800,000 small shafts a year are needed, four for each toy drone, to join a plastic gear to a propeller hub above it. Measure upward from the gear's lower face. The gear is 3.5 mm high with a 1.54 mm bore; two bronze bushes with 1.53 mm bores follow at 3.5 to 6.0 and 7.4 to 9.9 mm; the hub grips from 10.9 to 16.5 mm in a 1.24 mm bore. The shaft is pushed up from below through all of them and must not score the bushes. It turns at up to 7,400 rpm outdoors, passes 6 mN·m at most, and carries 0.36 N of lift down to the gear's underside. Below the gear there is 3.8 mm of room.

Everything goes on from one end, so the diameters step down toward it. The gear seat is 1.6 mm, the journal 1.5 mm and the hub seat 1.3 mm. The hub's knurl then passes the 1.53 mm bushes without touching, and neither knurl ends up in a bearing.

A head 2.6 mm across and 0.7 mm high sits under the gear and carries the lift, so the gear's press fit only has to pass torque. At that volume the head and the thin upper end are formed cold from wire, with almost no scrap. The two seats are then knurled, the shaft is hardened, and the journal is ground to run with 0.03 mm of play.

Stainless steel 420 hardens and stands damp air. At the thinnest section, 6 mN·m gives 16 × 6/(π × 1.3³) = 14 MPa of shear, which is small. The journal runs from 3.4 to 10.3 mm and covers both bushes. The tip is chamfered to enter the hub.

The model, in CadQuery:

```python
"""Rotor shaft, head down. z = 0 is the head's upper face, where the gear's lower face rests; knurled where the gear and the hub sit.

CROWN_HUB_Z, SHAFT_TOP and the heights of the seats' steps count from the underside of the drone's arm, 4.6 below z = 0.
"""

import cadquery as cq

CROWN_HUB_Z = (4.6, 8.1)
SHAFT_D = 1.5
SHAFT_TOP = 21
SHAFT_HEAD = (2.6, 0.7)
GEAR_SEAT, HUB_SEAT, SHAFT_STEP = (1.6, 7.8), (1.3, 15.1), 0.2  # each knurled seat's diameter, and the height of its step: the hub's passes gear and bushes untouched


def shaft_profile(journal=SHAFT_D):
    """Radius and height from the head's upper face: the head, the gear's seat, the journal, and the hub's seat."""
    (head, high), foot, gear, hub = SHAFT_HEAD, CROWN_HUB_Z[0], GEAR_SEAT[0] / 2, HUB_SEAT[0] / 2
    step = [(gear, GEAR_SEAT[1] - foot), (journal / 2, GEAR_SEAT[1] + SHAFT_STEP - foot)] * (journal < GEAR_SEAT[0])
    return [(0, -high), (head / 2 - 0.2, -high), (head / 2, 0.2 - high), (head / 2, 0), (gear, 0), *step, (journal / 2, HUB_SEAT[1] - SHAFT_STEP - foot), (hub, HUB_SEAT[1] - foot),
            (hub, SHAFT_TOP - 0.3 - foot), (hub - 0.2, SHAFT_TOP - foot), (0, SHAFT_TOP - foot)]


shaft = cq.Workplane("XZ").polyline(shaft_profile()).close().revolve(360, (0, 0, 0), (0, 1, 0))

result = shaft
```
